Design the grey panel that covers the right flank of a robotic mower. Datum: the floor under the drive axle, x forward, z up, panel on the −y side.

- Fixing posts on the body end at y = −94, at (x, z) = (−165, 152), (−56, 155.6) and (15, 151.6), each cored for a 3.9 mm thread-forming screw.
- The wheel is 180 mm across, centred at x = 0, z = 96. Its inner face is at y = −124.
- The handle behind the panel reaches y = −91 at x = −274.
- Beside the panel's upper edge the body reaches y = −71, and the hood, ahead of x = −41, y = −74.
- The bumper below moves 5 mm fore and aft. Its outer ledge tops out at z = 82, and its flank slopes from y = −137 at z = 88 to −111 at z = 128.
- A separate grille, x −213 to −120 and z 131 to 174, has 3.7 mm pegs at (−195, 152) and (−136, 150) that locate it, and is glued in.

It stays outdoors in full sun, gets knocks from shrubs and hands, and carries no working load. No screw may show. 30,000 a year.

Sun and knocks on a visible face point to ASA, injection moulded as a 3 mm shell. The outer surface runs smoothly through 18 cross-sections. It bulges to about y = −142 behind the wheel, and draws in over the wheel so that it passes inside the wheel's inner face. The lower edge stays above the bumper's ledge, so the bumper can slide under it.

The three screws are hidden in two ways. The rear one sits in a well behind the grille. The other two go through 3 mm tabs under the band over the wheel, and are driven before the wheel is fitted. All three seats lie at y = −94 with 4.4 mm holes.

The grille drops into a pocket with two 4 mm holes for its 3.7 mm pegs. A slit runs on from the pocket toward the wheel. The long upper edges have a 3.1 mm chamfer, and the outline has 1° of draft.

CAD program (CadQuery, mm):

```python
"""Right panel."""

import math
import cadquery as cq
from cadquery import Vector

WALL = 3
CLEAR = 4.4
PANEL_ROWS = [
    (-290, (58, 215), (80, 195), (92, 180), (99, 167), (102, 157), (106, 150), (106, 76)),
    (-265, (62, 215), (86, 195), (100, 176), (108, 160), (113, 147), (117, 141), (118, 76)),
    (-240, (65, 215), (90, 195), (104, 174), (115, 152), (122, 134), (128, 127), (129, 76)),
    (-215, (66, 215), (92, 195), (107, 173), (120, 146), (130, 121), (136, 114), (137, 76)),
    (-190, (67, 215), (93, 195), (108, 172), (122, 141), (134, 109), (141, 102), (142, 76)),
    (-165, (68, 215), (94, 194), (108, 170), (121, 137), (135, 103), (142, 96), (143, 76)),
    (-140, (69, 215), (94, 194), (108, 169), (121, 135), (134, 101), (142, 94), (143, 76)),
    (-115, (69, 215), (95, 193), (108, 167), (120, 134), (133, 99), (141, 92), (142, 76)),
    (-90, (69, 215), (95, 193), (108, 166), (119, 133), (131, 97), (139, 90), (140, 76)),
    (-65, (69, 215), (96, 192), (108, 165), (117, 132), (127, 97), (134, 90), (135, 76)),
    (-40, (70, 215), (96, 192), (109, 164), (116, 132), (123, 97), (129, 90), (130, 76)),
    (-15, (70, 215), (97, 191), (109, 163), (115, 132), (120, 97), (125, 90), (126, 76)),
    (10, (70, 215), (97, 191), (110, 162), (115, 131), (118, 97), (123, 90), (124, 76)),
    (35, (70, 215), (97, 190), (110, 161), (115, 131), (118, 97), (123, 90), (124, 76)),
    (60, (69, 215), (97, 189), (110, 160), (115, 130), (118, 97), (123, 90), (124, 76)),
    (85, (66, 215), (95, 188), (109, 159), (115, 130), (118, 97), (123, 90), (124, 76)),
    (110, (61, 215), (91, 186), (106, 158), (113, 129), (116, 97), (121, 90), (122, 76)),
    (135, (53, 215), (84, 184), (100, 157), (108, 128), (112, 97), (117, 90), (118, 76))]
PANEL_TOP = [(123, 124, 12), (128, 166, 25), (84, 199, 60), (-56, 204.5, 2000), (-215, 207.5, 70), (-282.6, 169.5, 26)]
PANEL_LOW = [(-286, 99, 0), (-190, 87.5, 300), (-94, 85, 20), (-93, 166, 0), (-31, 160, 400), (64, 156, 70), (108, 120, 4)]
PANEL_OPEN = [(-286, 60, 0), (-93.5, 60, 0), (-93, 161, 0), (-85, 161, 0), (-84, 62, 0), (121, 62, 0)]  # where the rim has no flange
GRILLE = [(-213, 152, 6), (-186, 135, 40), (-126, 131, 3), (-120, 168, 0), (-180, 174.5, 14)]
SLIT = [(-122, 165, 0), (-92, 163, 0), (-92, 169.4, 0), (-122, 168.4, 0)]
GRILLE_PLANE = cq.Plane((-165, -116, 150), (1, 0.04, 0), (0.04, -1, 0.35))
GRILLE_PEGS = [(-195, 152), (-136, 150)]
PANEL_SCREWS = [(-165, 152), (-56, 155.6), (15, 151.6)]  # x and z
PANEL_SEAT_Y = 94


def rect(x, y, length, width, r=0.0):
    return [(x + a * length / 2, y + b * width / 2, r) for a, b in ((-1, -1), (1, -1), (1, 1), (-1, 1))]


def slope(angle):
    return math.tan(math.radians(angle))


def outline(corners, z=0.0, grow=0.0, plane=cq.Plane.XY()):
    """A closed wire of lines and arcs through corners (u, v, radius), offset outward by grow."""
    points, count = [Vector(c[0], c[1], z) for c in corners], len(corners)
    hand = math.copysign(1, sum(points[i - 1].cross(points[i]).z for i in range(count)))
    ways = [(points[(i + 1) % count] - points[i]).normalized() for i in range(count)]
    turns = [math.atan2(ways[i - 1].cross(ways[i]).z, ways[i - 1].dot(ways[i])) for i in range(count)]
    outs = [(ways[i - 1] + ways[i]).normalized().cross(Vector(0, 0, hand)) for i in range(count)]
    points = [p + out * (grow / math.cos(t / 2)) for p, out, t in zip(points, outs, turns)]
    legs = [c[2] and max(c[2] + grow * hand * math.copysign(1, t), 0.5) * abs(math.tan(t / 2)) for c, t in zip(corners, turns)]
    fits = [0.97 * (points[(i + 1) % count] - points[i]).Length / max(legs[i] + legs[(i + 1) % count], 1e-9) for i in range(count)]
    legs = [leg * min(1, fits[i - 1], fits[i]) for i, leg in enumerate(legs)]
    edges = []
    for i, p in enumerate(points):
        k = (i + 1) % count
        if legs[i]:
            edges.append(cq.Edge.makeTangentArc(p - ways[i - 1] * legs[i], ways[i - 1], p + ways[i] * legs[i]))
        edges.append(cq.Edge.makeLine(p + ways[i] * legs[i], points[k] - ways[i] * legs[k]))
    return cq.Wire.assembleEdges(edges).moved(plane.location)


def stack(*levels, plane=cq.Plane.XY()):
    """A solid ruled through levels (corners, z, grow)."""
    return cq.Workplane(obj=cq.Solid.makeLoft([outline(*level, plane=plane) for level in levels], True))


def prism(corners, z0, z1, draft=0.0, grow=0.0, plane=cq.Plane.XY()):
    """An extrusion from z0 to z1 that narrows toward z1 by its draft."""
    if not draft:
        return cq.Workplane(obj=cq.Solid.extrudeLinear(outline(corners, z0, grow, plane), [], plane.zDir * (z1 - z0)))
    return stack((corners, z0, grow), (corners, z1, grow - abs(z1 - z0) * slope(draft)), plane=plane)


NEAR = cq.Plane.XZ()  # u is x, v is z, and the normal points to -y, away from the mower


def across(corners, half=200):
    """A side outline (x, z, radius), run across the whole width."""
    return prism(corners, -half, half, plane=NEAR)


def post(x, z, y0, y1, d, draft=0.7):
    """A round post or core pin, d across at its end y1 and thicker toward y0 by its draft."""
    high = abs(y1 - y0)
    return cq.Workplane(obj=cq.Solid.makeCone(d / 2 + high * slope(draft), d / 2, high, Vector(x, -y0, z), Vector(0, y0 - y1, 0)))


def flank_body(grow=0.0):
    """All that lies inside the panel's face."""
    sections = []
    for k, (x, *points) in enumerate(PANEL_ROWS):
        before, after = PANEL_ROWS[max(k - 1, 0)], PANEL_ROWS[min(k + 1, len(PANEL_ROWS) - 1)]
        normals = [Vector(a[1] - b[1], b[0] - a[0], 0).normalized() for a, b in zip(points, points[1:])]
        spots = []
        for i, (y, z) in enumerate(points):
            a, b = normals[max(i - 1, 0)], normals[min(i, len(normals) - 1)]
            out = (a + b) * (1 / (1 + a.dot(b))) if i > 3 else (a + b).normalized()
            lean = (Vector(*after[i + 1]) - Vector(*before[i + 1])).dot(out.normalized()) / (after[0] - before[0])
            spot = Vector(y, z, 0) + out * (grow * math.hypot(1, lean))
            spots.append(Vector(x, -spot.x, spot.y))
        rest = [*spots[4:], Vector(x, -40, spots[-1].z), Vector(x, -40, spots[0].z), spots[0]]
        curve = cq.Edge.makeSpline(spots[:5], parameters=[0, 1, 1.9, 2.9, 3.9])
        sections.append(cq.Wire.assembleEdges([curve, *(cq.Edge.makeLine(a, b) for a, b in zip(rest, rest[1:]))]))
    return cq.Workplane(obj=cq.Solid.makeLoft(sections))


def panel_back():
    """All that lies behind the panel's rim."""
    rim = [(-300, 0, 0), (-300, -99, 0), (-273, -96, 20), (-243, -86.5, 30), (-216, -71.5, 30), (-60, -75, 0), (150, -77, 0), (150, 0, 0)]
    inside = flank_body(-9).intersect(across([(-135, 60, 0), (-135, 172, 0), (100, 172, 0), (150, 140, 0), (150, 60, 0)]))
    return prism(rim, 60, 230).union(inside)


def panel_plan(grow=0.0, low=PANEL_LOW):
    """The panel's outline from the side, with its tail rounded as seen from above."""
    tail = [(-282, -50, 0), (-279.5, -108, 14), (-220, -150, 0), (150, -150, 0), (150, -50, 0)]
    return prism(PANEL_TOP + low, 60, 160, 1, grow + 0.7, NEAR).intersect(prism(tail, 50, 220, grow=grow))


def under_grille(depth):
    """All that lies deeper than depth under the plane of the grille."""
    return prism(rect(0, 0, 200, 160), -depth, -70, plane=GRILLE_PLANE)


def panel_tabs():
    """Two tabs under the band, which the screws hold on the body's posts."""
    tabs = cq.Workplane()
    for x, z in PANEL_SCREWS[1:]:
        web = stack((rect(x, z + 7.2, 12.4, 3), PANEL_SEAT_Y + 0.5), (rect(x, z + 7.4, 12.4, 3), 108.2), plane=NEAR)
        tabs = tabs.union(prism(rect(x, z + 1, 12, 12, 2), PANEL_SEAT_Y, PANEL_SEAT_Y + WALL, plane=NEAR)).union(web)
    return tabs


def pod_edge():
    """The bevel down the panel's edge behind the wheel."""
    x, *points = PANEL_ROWS[8]
    return stack(*[([(x - 8, -y - 1.5, 0), (x - 1.5, -y + 5, 0), (x - 1.5, -y - 1.5, 0)], min(z, 165)) for y, z in points[2:6]])


def on_rim(edge):
    """Whether an edge of the panel's face is one of those with a bevel."""
    middle = edge.positionAt(0.5)
    return middle.x > -278 and (middle.z > 168 or middle.x > 112)


x, z = PANEL_SCREWS[0]
panel = flank_body().intersect(panel_plan())
face = panel.faces().filter(lambda f: f.normalAt().y < -0.25).sort(lambda f: f.Area())[-1]
panel = (
    face.edges().filter(on_rim).chamfer(3.1)
    .cut(pod_edge())
    .cut(flank_body(-WALL).intersect(panel_plan(-WALL - 0.3, PANEL_OPEN)))
    .cut(panel_back())
)

# The pocket for the grille, and the slit that runs from it to the wheel
slit_end = cq.Workplane(origin=(-130, -130, 150)).box(14, 130, 30, centered=False)
panel = (
    panel
    .union(prism(GRILLE, 125, 90, 1, 2.4, NEAR).intersect(flank_body(-1)).cut(under_grille(7.2)))
    .cut(prism(GRILLE, 125, 90, 1, 0.4, NEAR).cut(under_grille(5)))
    .cut(prism(SLIT, 116, 96, 1, plane=NEAR).cut(flank_body(-1.3).intersect(slit_end)))
    .union(panel_tabs())
)

# A screw well and two peg holes behind the grille
screw_holes = cq.Workplane("XZ").workplane(offset=PANEL_SEAT_Y - 1).pushPoints(PANEL_SCREWS).circle(CLEAR / 2).extrude(5)
peg_holes = cq.Workplane("XZ").workplane(offset=100).pushPoints(GRILLE_PEGS).circle(2).extrude(18)
panel = (
    panel
    .union(post(x, z, 116, PANEL_SEAT_Y, 12.4).intersect(under_grille(6)))
    .cut(post(x, z, 120, PANEL_SEAT_Y + WALL, 8.2))
    .cut(screw_holes)
    .cut(peg_holes)
)

result = panel
```
